Gardeners screw their hose to a sprinkler with this part, by hand and often with wet fingers. Measured up from its lower end, it takes a male 3/4-11.5 NH hose end, 27 mm across, which presses a 25.4 mm washer against the face of a fixed flange; that flange is 24 mm across and 3 mm thick, lies from 13 to 16 mm up, and has above it a 20.6 mm neck 3.6 mm long and then a 22 mm pipe. The part must turn freely on the neck, cover the pipe's end, below a fixed cap that begins 45 mm up, and hold 420 N of pull from an 8.3 bar surge. Folded legs leave a 55 mm circle, the shop's moulds have no unscrewing cores, and the yearly need is 100,000.

Grip shapes outside and a stepped bore inside suit a moulding, here in glass-filled nylon, with one core from each end.

The cores meet at a 3 mm web, 16 mm up, with a hole of about 21 mm. It turns on the 20.6 mm neck and hooks over the 24 mm flange. A surge shears the web's root with 420 / (π × 24.5 × 3) = 1.8 MPa.

Below the web the bore is moulded at thread-core size and then tapped 12 mm deep, since the mould cannot unscrew a core. The wall outside the thread is 2.8 mm. Above the web a plain sleeve, 28.4 mm at its mouth, surrounds the 22 mm pipe without touching it.

For wet hands the lower 20 mm carries eight lobes, 41 mm across. Sixteen finer ribs, 37 mm across, cover the upper part, and a smooth band divides the two. Lobes and ribs run lengthwise and taper away from the band, so they draw cleanly with the cores.

The part in CadQuery (millimetres):

```python
"""Swivel nut. Lobes below and fine ribs above a smooth band."""

from math import radians, tan
import cadquery as cq

DRAFT, FIT_DRAFT = 1, 0.5
SPIGOT_D = 37
TAIL_NECK = 20.6
NUT_D = 33
NUT_L = 44
NUT_GRIP_D = 41
NUT_GRIP_L = 20
NUT_BAND = 4
NUT_SEAT = 16
NUT_WEB = 3
NUT_LOBES = 8
NUT_RIBS = 16
HOSE_THREAD = 27.3
HOSE_CORE = 24.6
HOSE_TAP = 12


def drafted(d, depth, taper):
    """The diameter d after a drafted wall has run for the depth."""
    return d - 2 * depth * tan(radians(taper))


def turned(*outline):
    """A solid of revolution about z from (diameter, z) corners."""
    return (
        cq.Workplane("XZ")
        .polyline([(d / 2, z) for d, z in outline])
        .close()
        .revolve(360, (0, 0), (0, 1))
    )


machined = True

nut = turned(
    (0, 0),
    (drafted(NUT_D + 0.6, NUT_GRIP_L, DRAFT), 0),
    (NUT_D + 0.6, NUT_GRIP_L),
    (NUT_GRIP_D + 0.2, NUT_GRIP_L),
    (NUT_GRIP_D, NUT_GRIP_L + NUT_BAND / 2),
    (SPIGOT_D + 0.2, NUT_GRIP_L + NUT_BAND),
    (drafted(NUT_D, NUT_BAND, FIT_DRAFT), NUT_GRIP_L + NUT_BAND),
    (drafted(NUT_D, NUT_L - NUT_GRIP_L, FIT_DRAFT), NUT_L),
    (0, NUT_L),
)

for count, across, width, length, up in (
    (NUT_LOBES, NUT_GRIP_D, 5, NUT_GRIP_L, -1),
    (NUT_RIBS, SPIGOT_D, 2.4, NUT_L - NUT_GRIP_L, 1),
):
    rib = cq.Sketch().rect((across - NUT_D) / 2 + 2, width).vertices().fillet(1)
    ribs = (
        cq.Workplane(cq.Plane((0, 0, 0), (1, 0, 0), (0, 0, up)))
        .polarArray((across + NUT_D) / 4 - 1, 0, 360, count)
        .placeSketch(rib)
        .extrude(length, taper=FIT_DRAFT)
        .translate((0, 0, NUT_GRIP_L))
    )
    nut = nut.union(ribs)

nut = nut.cut(
    turned(
        (0, 0),
        (HOSE_CORE + 0.15, 0),
        (drafted(HOSE_CORE + 0.15, NUT_SEAT, FIT_DRAFT), NUT_SEAT),
        (TAIL_NECK + 0.5, NUT_SEAT),
        (drafted(TAIL_NECK + 0.5, NUT_WEB, DRAFT), NUT_SEAT + NUT_WEB),
        (drafted(NUT_D - 4.6, NUT_L - NUT_SEAT - NUT_WEB, DRAFT), NUT_SEAT + NUT_WEB),
        (NUT_D - 4.6, NUT_L),
        (0, NUT_L),
    )
)
if machined:  # tapped after moulding
    nut = nut.cut(cq.Workplane("XY").circle(HOSE_THREAD / 2).extrude(HOSE_TAP))

result = nut
```
